Eight paper-covered high-voltage leads rise from a transformer coil, and a guide must sort them. Six tap leads, 7 mm across, go to a switch; two line leads, 11 mm across, go to the bushings.

Positions are x (right), y (rearward) from the coil's axis. A lower board, 90 mm beneath the guide, holds the taps at y = 182 (x = -45, -33, -21) and y = 206 (x = -39, -27, -15). It holds the line leads at 12, 177.5 and 48, 210.5. The switch is centred near -126, 219, about 130 mm above the guide. The line leads' next holes are at ±120, 100, some 122 mm above.

Two upright posts, 15.9 mm across, can carry it at ±64, 144. Keep line leads well away from taps: the line side sees 95 kV impulses. The switch joins one tap of the front row to a neighbour in the rear row; in a fault these two carry opposite peaks of 2.5 kA. Under oil; 400 a year.

The guide must bend two groups of leads apart, so a drilled board is enough. Laminated pressboard insulates under oil and is sawn to 170 x 110 x 16 mm without tooling.

Every tap hole lies 20 mm left and 20 mm rearward of the hole below, which starts the leads toward the switch. The two rows stay 24 mm apart. The two taps in use, 24.7 mm apart, then push each other with 2 x 10⁻⁷ x 2,500² / 0.0247 = 51 N per metre, only a few newtons over this length.

The line leads move forward, to 0, 155.5 and 68, 200.5, toward their next holes. The nearest line and tap leads were 33 mm apart between centres in the lower board; here they are 62.

Holes are 0.2 mm larger than the leads, 7.2 and 11.2 mm, so the paper slides through but can't rattle far. Two 16 mm holes fit over the posts, where the board is glued.

The part in FreeCAD (millimetres):

```python
"""Lead comb."""

import FreeCAD as App
import Part
from FreeCAD import Vector

SIDES = (-1, 1)

TAPS = 5
STRIP_W = 250
CORE_BUILD = 75
WINDOW_H = 538
LOOP_H = WINDOW_H + 2 * CORE_BUILD
BOARD_T = 3
PAD_T = 6
PAN_HALF = LOOP_H / 2 + PAD_T  # from the core's middle to the frame's plates under and over it, with a pad at each
COIL_H = 520
DUCT = 5
HV_DUCT = 12
EYE_W, EYE_L, EYE_R = 153, STRIP_W + 2, 3
COIL_BUILD = {"former": (4, 0), "lv inner": (13.5, DUCT), "barrier inner": (6, DUCT), "hv inner": (16.5, HV_DUCT),
              "hv outer": (16.5, HV_DUCT), "barrier outer": (6, HV_DUCT), "lv outer": (13.5, DUCT), "wrap": (1.85, DUCT)}  # build, end duct under it; the wrap fills the window
LAYER = {}  # inside width, length and corner radius, and build
for _k, (_name, (_build, _)) in enumerate(COIL_BUILD.items()):
    _rows = list(COIL_BUILD.values())
    _under, _ducts = sum(row[0] for row in _rows[:_k]), sum(row[1] for row in _rows[:_k + 1])
    LAYER[_name] = (EYE_W + 2 * _under, EYE_L + 2 * (_under + _ducts), _under + EYE_R + _ducts, _build)
INSIDE = {name: sizes[1] / 2 for name, sizes in LAYER.items()}
OUTSIDE = {name: sizes[1] / 2 + sizes[3] for name, sizes in LAYER.items()}
END_BLOCK, END_BLOCK_X = (70, 47, PAN_HALF - COIL_H / 2), 120
TAP_LEAD_D, LINE_LEAD_D, LEAD_PLAY = 7, 11, 0.2  # over their crepe paper
TAP_LEAD_X, TAP_LEAD_PITCH, LINE_LEAD_X, LEAD_INSET = -45, 6, (12, 48), 6  # the taps leave the two middle layers, the line leads the first and the last
TAP_LAYERS = [("hv inner", OUTSIDE["hv inner"] - LEAD_INSET), ("hv outer", INSIDE["hv outer"] + LEAD_INSET)]
HV_LEADS = [*((name, TAP_LEAD_X + k * TAP_LEAD_PITCH, y) for k, (name, y) in enumerate(3 * TAP_LAYERS)),
            ("hv inner", LINE_LEAD_X[0], INSIDE["hv inner"] + LEAD_INSET), ("hv outer", LINE_LEAD_X[1], OUTSIDE["hv outer"] - LEAD_INSET)]
LEAD_D = (TAPS + 1) * [TAP_LEAD_D] + 2 * [LINE_LEAD_D]
COMB, CLEAT_HOUSED = (2 * END_BLOCK_X - END_BLOCK[0], 110, 16), 6  # the cleat is the lower board, which is that much longer at each end
CLEAT = (COMB[0] + 2 * CLEAT_HOUSED, *COMB[1:])
CLEAT_Y = STRIP_W / 2 + BOARD_T + CLEAT[1] / 2
CLEAT_HOLES = [(x, y, d + LEAD_PLAY) for (_, x, y), d in zip(HV_LEADS, LEAD_D)]
COMB_SHIFTS = (TAPS + 1) * [(-20, 20)] + [(-12, -22), (20, -10)]
COMB_HOLES = [(x + dx, y + dy, d) for (x, y, d), (dx, dy) in zip(CLEAT_HOLES, COMB_SHIFTS)]
COMB_POSTS = [(side * 64, 144, 16) for side in SIDES]
sizes = COMB
middle = (0, CLEAT_Y)
leads = COMB_HOLES

length, width, thickness = sizes
board = Part.makeBox(length, width, thickness,
                     Vector(middle[0] - length / 2, middle[1] - width / 2, -thickness / 2))
holes = [Part.makeCylinder(d / 2, thickness + 2, Vector(x, y, -thickness / 2 - 1))
         for x, y, d in (*leads, *COMB_POSTS)]

result = board.cut(holes)
Part.show(result)
```
